This plate carries a truck's lift: 5.6 kN, with the payload acting up to 100 mm off centre. 2,000 a year.

Datum: lift axis in the bearing's seat plane, x left, y rearward, z up.
- Bearing 115 × 240: inner ring, twelve M8 threads on 139, first at 15°; the ring outside 178 turns.
- Pilot disc: spigot 90, two M4 on 103, on y.
- Pivot pins, 16, at z = 0: y = −170 between faces at x = ±135; y = 160 between faces at ±232.5.
- Guide rods, 20, at (±150, ±80); their sleeves stop on your top, z = 15.
- Drive bracket about (−51.7, −140.8), turned −20.2°: M8 at (±60, ±18), dowels 6 at (±60, 0).
- Sensor bracket: M5 at (−125, 150) and (−125, 166).
- Two 4 mm cables leave the bore rightward underneath; their cover takes M4 at (−95, ±14) and (−158, ±14).
- Nothing below z = −20, cover and its screws included.

One plate, 30 mm thick, does everything here. I cut its outline by plasma from 6061-T6 and mill it all over, because bearing seat, rods and pivots must agree.

The bearing sinks 15 mm into the top, so its seat lies at mid-thickness, level with the pivots. Their 16 mm bores then have 7 mm of metal above and below. A groove 1.5 deep under the outer ring lets it turn free. The rods sit 24 deep.

With the payload 100 mm aft, the rear pins carry 4.4 kN. At 160 mm that is 700 N·m across the middle. Counting only the two full-height ribs beside the bearing, 46 wide, each takes 350 N·m. One of them is cut 5 deep by the cable groove, and the stress there is about 73 MPa, against a yield of 240.

The groove is 14 wide, enough for both cables side by side. The screws underneath are countersunk, so only the cable cover and its screws stand below the plate.

CAD program (FreeCAD, mm):

```python
"""Lift base. Here z = 0 is the plate's underside, 15 below the bearing's seat plane; BASE_Z and PIVOT_Z are heights above the floor."""

import math
import FreeCAD as App
import Part
from FreeCAD import Vector

PITCH = {3: 0.5, 4: 0.7, 5: 0.8, 6: 1, 8: 1.25}
CLEAR = {3: 3.4, 4: 4.5, 5: 5.5, 6: 6.6, 8: 9}
SUNK_HEAD = 2.24  # ISO 10642 head, in diameters
LEAD_IN = 0.5
BOTH = (1, -1)
DOWEL_D = 6
HINGE_LUG_X = 251
PIVOT_Y, PIVOT_Z, PIVOT_D = -170, 45, 16
LINK_Y = 160
LINK_T = 12
LINK_SPACER_T = 5
BUSH_GAP, LINK_FLOAT = 1.5, 3  # a bush's flange and its end play; the same where a link floats on the lift base
LINK_X = HINGE_LUG_X - LINK_SPACER_T - BUSH_GAP - LINK_T
BLOCK_X = 135
TRUNNION_X = (BLOCK_X - BUSH_GAP, LINK_X - LINK_FLOAT)
TRUNNION_HOLE_L = 28
BASE_Z, BASE_T, BASE_WEB = 30, 30, 15  # a thick plate, with the bearing sunk into it
BASE_OUTLINE = [(TRUNNION_X[0], -196), (TRUNNION_X[0], -114), (170, -94), (170, 74), (TRUNNION_X[1], LINK_Y - 20), (TRUNNION_X[1], LINK_Y + 20)]
BASE_CORNER = (3, 12)  # outside and inside
BASE_BORE_D, BASE_RELIEF, CABLE_GROOVE = 90, (82, 124, 1.5), (14, 5)
GROOVE_SCREWS, GROOVE_THREAD = [(x, j * 14) for x in (-95, -158) for j in BOTH], 8
INNER_BOLTS = (139, 12, 15)
MODULE = 2
PINION_TEETH = 25
LIFT_TEETH = 125
LIFT_PINION_Y = -MODULE * (PINION_TEETH + LIFT_TEETH) / 2
LIFT_DRIVE_TURN = -7 * 360 / LIFT_TEETH  # seven teeth of the lift gear to the right, to make room for the lift's motor
ROD_X, ROD_Y, ROD_D, ROD_SINK, ROD_PRESS = 150, 80, 20, 24, 0.04
BRACKET_SCREWS = (60, 18)
PILOT_SCREWS = (103, 2, 90)
SENSOR_X = -125
SENSOR_SCREWS_Y = (150, 166)


def polar(r, angle):
    return r * math.cos(math.radians(angle)), r * math.sin(math.radians(angle))


def bolt_circle(d, count, start=0):
    return [polar(d / 2, start + 360 * k / count) for k in range(count)]


def corners(x, y):
    return [(i * x, j * y) for i in BOTH for j in BOTH]


def mirrored(points):
    """A closed outline from its half on the +x side."""
    return [*points, *((-x, y) for x, y in reversed(points))]


def tap_drill(d):
    return round(d - PITCH[d] + 0.01, 1)


def tapped(place, d, depth):
    """A blind tapped hole, drilled three pitches deeper than its thread."""
    point, way = place
    thread = Part.makeCylinder(d / 2, depth, point, -way)
    return thread.fuse(Part.makeCylinder(tap_drill(d) / 2, depth + 3 * PITCH[d], point, -way))


def sunk_hole(place, r, sink_r, depth):
    """A hole with a 90 degree countersink, going in against the place's direction."""
    point, way = place
    hole = Part.makeCylinder(r, depth, point, -way)
    return hole.fuse(Part.makeCone(sink_r, r, sink_r - r, point, -way))


def countersunk(place, d, depth):
    return sunk_hole(place, CLEAR[d] / 2, SUNK_HEAD * d / 2, depth)


def trunnion_places():
    """Where the four trunnions leave the lift base, each pointing outward."""
    z = PIVOT_Z - BASE_Z
    return across(TRUNNION_X[0], [(PIVOT_Y, z)]) + across(TRUNNION_X[1], [(LINK_Y, z)])


def bracket_screws(pinion_y):
    return [(x, pinion_y + y) for x, y in corners(*BRACKET_SCREWS)]


def bracket_dowels(pinion_y):
    return [(i * BRACKET_SCREWS[0], pinion_y) for i in BOTH]


def at_lift_drive(points):
    turn = App.Rotation(Vector(0, 0, 1), LIFT_DRIVE_TURN)
    turned = [turn.multVec(Vector(x, y, 0)) for x, y in points]
    return [(p.x, p.y) for p in turned]


def base_plan():
    points = [Vector(x, y, 0) for x, y in mirrored(BASE_OUTLINE)]
    arcs = []
    for k, corner in enumerate(points):
        a = (corner - points[k - 1]).normalize()
        b = (points[(k + 1) % len(points)] - corner).normalize()
        inside = a.cross(b).z < 0
        r = BASE_CORNER[inside]
        half = a.getAngle(b) / 2
        t = r * math.tan(half)
        middle = corner + (b - a).normalize() * (r / math.cos(half) - r)
        arcs.append((corner - a * t, middle, corner + b * t))
    edges = []
    for k, (start, middle, end) in enumerate(arcs):
        edges.append(Part.LineSegment(arcs[k - 1][2], start).toShape())
        edges.append(Part.Arc(start, middle, end).toShape())
    return Part.Face(Part.Wire(edges))


def from_below(places, z):
    return [(Vector(x, y, z), Vector(0, 0, -1)) for x, y in places]


def across(x, places):
    """Places (y, z) on the left side and then on the right, pointing outward."""
    return [(Vector(i * x, y, z), Vector(i, 0, 0)) for i in BOTH for y, z in places]


base = base_plan().extrude(Vector(0, 0, BASE_T))

# the bearing's outer ring turns clear of the plate
relief_z = BASE_WEB - BASE_RELIEF[2]
seat = Part.makeCylinder(BASE_RELIEF[1], BASE_T - relief_z, Vector(0, 0, relief_z))
seat = seat.cut(Part.makeCylinder(BASE_RELIEF[0], BASE_RELIEF[2], Vector(0, 0, relief_z)))
base = base.cut(seat)
base = base.cut(Part.makeCylinder(BASE_BORE_D / 2, BASE_T))

for x, y in corners(ROD_X, ROD_Y):
    place = (Vector(x, y, BASE_T), Vector(0, 0, 1))
    base = base.cut(sunk_hole(place, (ROD_D - ROD_PRESS) / 2, ROD_D / 2 + LEAD_IN, ROD_SINK))

for place in from_below(bolt_circle(*INNER_BOLTS) + corners(ROD_X, ROD_Y) + at_lift_drive(bracket_screws(LIFT_PINION_Y)), 0):
    base = base.cut(countersunk(place, 8, BASE_T))

for d, places in ((DOWEL_D, at_lift_drive(bracket_dowels(LIFT_PINION_Y))), (4, bolt_circle(*PILOT_SCREWS)), (5, [(SENSOR_X, y) for y in SENSOR_SCREWS_Y])):
    for x, y in places:
        base = base.cut(Part.makeCylinder(d / 2, BASE_T, Vector(x, y, 0)))  # reamed or tapped

for place in trunnion_places():
    base = base.cut(sunk_hole(place, PIVOT_D / 2, PIVOT_D / 2 + LEAD_IN, TRUNNION_HOLE_L))

base = base.cut(Part.makeBox(2 * ROD_X, *CABLE_GROOVE, Vector(-2 * ROD_X, -CABLE_GROOVE[0] / 2, 0)))  # for the cameras' cables

for place in from_below(GROOVE_SCREWS, 0):
    base = base.cut(tapped(place, 4, GROOVE_THREAD))

result = base.removeSplitter()
Part.show(result)
```
